- Clamps the outer rings of a ball screw's two thrust bearings in their bracket, from below.
- Datum: bracket underside on the screw axis, z counted downward.
- Bearings: 22 mm outside, in a 22 mm bore; the lower outer ring's face lies at z -1, inside the bore. Only that ring may be touched.
- Bracket threads: four M3 on a 28 mm circle.
- A 12 mm collar turns with the screw through the middle. A turning lock nut, 15 mm over its corners, begins at z 4.
- Load: up to 700 N downward from the bearings when the lift stalls.
- Clean, dry air; the part should need no care. 60 a year.

To clamp the rings surely, the cap must touch them before it touches the bracket. A spigot 1.5 mm long reaches the ring 1 mm inside the bore and leaves the flange 0.5 mm clear.

The spigot is 21.8 mm across, an easy fit in the bore, and its 19 mm recess keeps it off the inner ring. A 13 mm hole passes the collar with 0.5 mm all round.

The flange is 34 mm across and 3 mm thick. It ends at z 3.5, so 0.5 mm remains to the lock nut. As the flange stands clear, the screws bend it as soon as they are tightened. At 0.3 N m each pulls about 0.3 / (0.2 × 0.003 m) = 500 N, so 2000 N hold the rings against the 700 N of a stall. The rings press 3.8 mm inside the screw circle: even with both loads added, 2700 × 3.8 / 103 mm³ is about 100 MPa, half the yield strength of 304. A usual 1 N m for M3 would give about 250 MPa and dish the cap, so the screws are tightened to 0.3 N m and no more.

It is a round part with its working faces on one axis, so it is turned from 304 bar, with spigot and recess in one chucking. Passivated stainless needs no coating on the clamping face.

CAD program (CadQuery, mm):

```python
"""Bearing cap. Its spigot clamps the outer rings; the flange stays clear of the bracket.

z counts downward from the flange's inner face, which lies 0.5 below the bracket's underside.
"""

import cadquery as cq

CLEAR = {2: 2.4, 3: 3.4, 4: 4.5, 5: 5.5}
RING_SHOULDER = 3  # a shoulder's bore is this much under the outer ring that it bears on
SCREW_BEARING, SCREW_BEARING_Z = (8, 22, 7), 42
SUPPORT_Z = 41
CAP_D, CAP_T, CAP_PCD, CAP_BORE, CAP_SPIGOT = 34, 3, 28, 13, SCREW_BEARING[1] - 0.2
CAP_GAP = 0.5  # the flange stays this clear of the bracket
CAP_DROP = SCREW_BEARING_Z - SUPPORT_Z + CAP_GAP


def turn(*profile):
    """Revolves a closed outline of (diameter, height) about z."""
    return (
        cq.Workplane("XZ")
        .polyline([(d / 2, z) for d, z in profile])
        .close()
        .revolve(360, (0, 0, 0), (0, 1, 0))
    )


recess = SCREW_BEARING[1] - RING_SHOULDER
cap = (
    turn((CAP_BORE, 0), (recess, 0), (recess, -CAP_DROP), (CAP_SPIGOT, -CAP_DROP), (CAP_SPIGOT, 0), (CAP_D, 0), (CAP_D, CAP_T), (CAP_BORE, CAP_T))
    .faces(">Z")
    .workplane(origin=(0, 0, 0))
    .polarArray(CAP_PCD / 2, 45, 360, 4)
    .hole(CLEAR[3])
)

result = cap
```
